The strip between our machine's front window and its right skin also stops the window. Datum: x from the cabinet's left side, y back from its front, z up from the floor.

- Height: z 393 to 925. The neighbours' front line runs from y 8 at the bottom to y 45 at the top.
- Behind: a steel bulkhead at y 87. Screws come through 7 mm of steel at x 959.5, z 450 and 780.
- Window, leaning back 4°: right edge at x 967. Its frame spans x 935.5 to 960.5, with its rear face at y 42.9 at z 450 and y 66 at z 780.
- Right skin: 1.5 mm thick, outside at x 976. Its front edge runs from y 57 at the bottom to y 80 at the top. There it is folded inward: a flange 30 mm wide, with its top at z 925, runs back from y 80.
- A lock fills x 944 to 966, z 475 to 565.

A push on the shut window brings 100 N here. Acid traces; 80 a year.

Slanted front, skin rebate and stops in one piece suit powder printing, and 80 a year would not carry a mould. The material is PA12, painted.

The visible strip is 8 mm wide, from x 968 to 976, which leaves 1 mm to the window. Its front follows the neighbours' line. A rebate 1.7 mm deep takes the 1.5 mm skin, with 0.3 mm before the skin's edge.

The screws lie outside that strip, so two pads, 30 mm high, reach inward to them. Each has a Ø2.8 pilot hole, 15 mm deep, for a tapping screw from behind. Both clear the lock.

The lower pad ends at the window frame's rear face and is the stop. The upper one stands 3 mm back, so the lower alone decides where the window rests. Frame and pad overlap by about 8 x 30 mm, so 100 N gives 0.4 MPa.

The part in CadQuery (millimetres):

```python
"""Right jamb."""

from math import cos, radians, tan
import cadquery as cq

WIDTH = 976
HEIGHT = 925
SKIN, SKIRT_Z = 1.5, 46.5
TUBE = 30
FRAME_Y, BULKHEAD_T = 90, 3
BULKHEAD_Y = FRAME_Y - BULKHEAD_T
POST_X = (SKIN + TUBE / 2, WIDTH - SKIN - TUBE / 2)
WAIST_Z = 392
LEAN, FACE_Y = 4, 8
SKIN_EDGE = [(89, SKIRT_Z), (57, WAIST_Z + 1), (80, HEIGHT)]
JAMB_SCREW_Z, JAMB_T = (450, 780), 8
RIGHT_JAMB_SCREWS = [(POST_X[1], z) for z in JAMB_SCREW_Z]
HINGE_Y = 59.5
HINGE_Z = 902
PANE_T = 5
STILE = 25


def prism(span, points):
    """Extrudes an outline along X (y, z)."""
    return cq.Workplane("YZ", origin=(span[0], 0, 0)).polyline(points).close().extrude(span[1] - span[0])


def face_y(z):
    return FACE_Y + (z - WAIST_Z) * tan(radians(LEAN))


def jamb(x, stop_x):
    low = WAIST_Z + 1.5
    post = prism(x, [(face_y(low), low), (BULKHEAD_Y, low), (BULKHEAD_Y, HEIGHT), (face_y(HEIGHT), HEIGHT)])
    shut = lambda z: HINGE_Y + (z - HINGE_Z) * tan(radians(LEAN)) + (STILE - 2 * PANE_T) / cos(radians(LEAN))
    for z, room in zip(JAMB_SCREW_Z, (0, 3)):
        post = post.union(prism(stop_x, [(shut(z - 15) + room, z - 15), (BULKHEAD_Y, z - 15), (BULKHEAD_Y, z + 15), (shut(z + 15) + room, z + 15)]))
    return post


def make_right_jamb():
    _, kink, high = SKIN_EDGE
    skin = prism((WIDTH - SKIN - 0.2, WIDTH), [(kink[0] - 0.3, kink[1]), (FRAME_Y, kink[1]), (FRAME_Y, HEIGHT), (high[0] - 0.3, HEIGHT)])
    corner = (
        cq.Workplane("XY", origin=(WIDTH - JAMB_T, high[0] - 0.3, HEIGHT - 4))
        .box(JAMB_T, FRAME_Y - high[0] + 0.3, 4, centered=False)
    )
    screws = cq.Workplane("XZ", origin=(0, BULKHEAD_Y, 0)).pushPoints(RIGHT_JAMB_SCREWS).circle(2.8 / 2).extrude(15)
    return jamb((WIDTH - JAMB_T, WIDTH), (WIDTH - 26, WIDTH - 2)).cut(skin).cut(corner).cut(screws)


result = make_right_jamb()
```
